A transformer's core is insulated from its steel frame and must be earthed at exactly one point, through a link as good as the frame's own 16 mm² earth lead. The link starts on an M8 stud with a flat contact face of 16 mm diameter; measured from the stud's axis and that face, the core's side lies 36 mm away with its top 8 mm down, and a clamp presses towards it from 13 mm down, leaving a 1 mm gap that an insulating sheet fills except for a notch 27 mm wide, which ends 48 mm down. One is needed in each of 300 transformers a year, and it goes through a varnish dip and a bake in place.

The link is a strip of copper, 25 mm wide and 1 mm thick, laser cut, folded once to a right angle and tinned. Tin keeps the contact faces from oxidising in the bake.

The gap sets the thickness. Thicker copper would hold the clamp off its insulating sheet, and thinner copper would not be pressed.

The width follows from the current. The 9 mm hole for the stud leaves (25 − 9) × 1 = 16 mm² at the weakest section, equal to the earth lead. The strip also enters the notch with 1 mm free at each side.

The leg reaches 45 mm down and ends 3 mm above the bottom of the notch. The clamp presses it on the core over 32 × 25 mm = 800 mm², where the core's sheet is bared, so no separate screw into the laminations is needed. Varnish must be masked from the eye.

CAD program (CadQuery, mm):

```python
"""Earth tab. The core's one earth: its eye lies on a stud, and the clamp presses its leg on a bared patch of the outer sheet."""

import cadquery as cq

CLEAR = {4: 4.5, 6: 6.6, 8: 9, 10: 11, 12: 13.5}  # clearance holes by thread
STACK = 114
LINER_T = 1
TAB_W = 25
TAB_DEPTH = 45
BOLT_Y = 93
CLAMP_Y = STACK / 2 + LINER_T

y = CLAMP_Y - BOLT_Y
result = (
    cq.Workplane("YZ")
    .polyline(
        [
            (TAB_W / 2, 0),
            (y, 0),
            (y, -TAB_DEPTH),
            (y - LINER_T, -TAB_DEPTH),
            (y - LINER_T, LINER_T),
            (TAB_W / 2, LINER_T),
        ]
    )
    .close()
    .extrude(TAB_W / 2, both=True)
    .edges(cq.selectors.NearestToPointSelector((0, y, 0)))
    .fillet(LINER_T)
    .edges(cq.selectors.NearestToPointSelector((0, y - LINER_T, LINER_T)))
    .fillet(2 * LINER_T)
    .faces(">Z")
    .workplane(origin=(0, 0, 0))
    .hole(CLEAR[8])
)
```
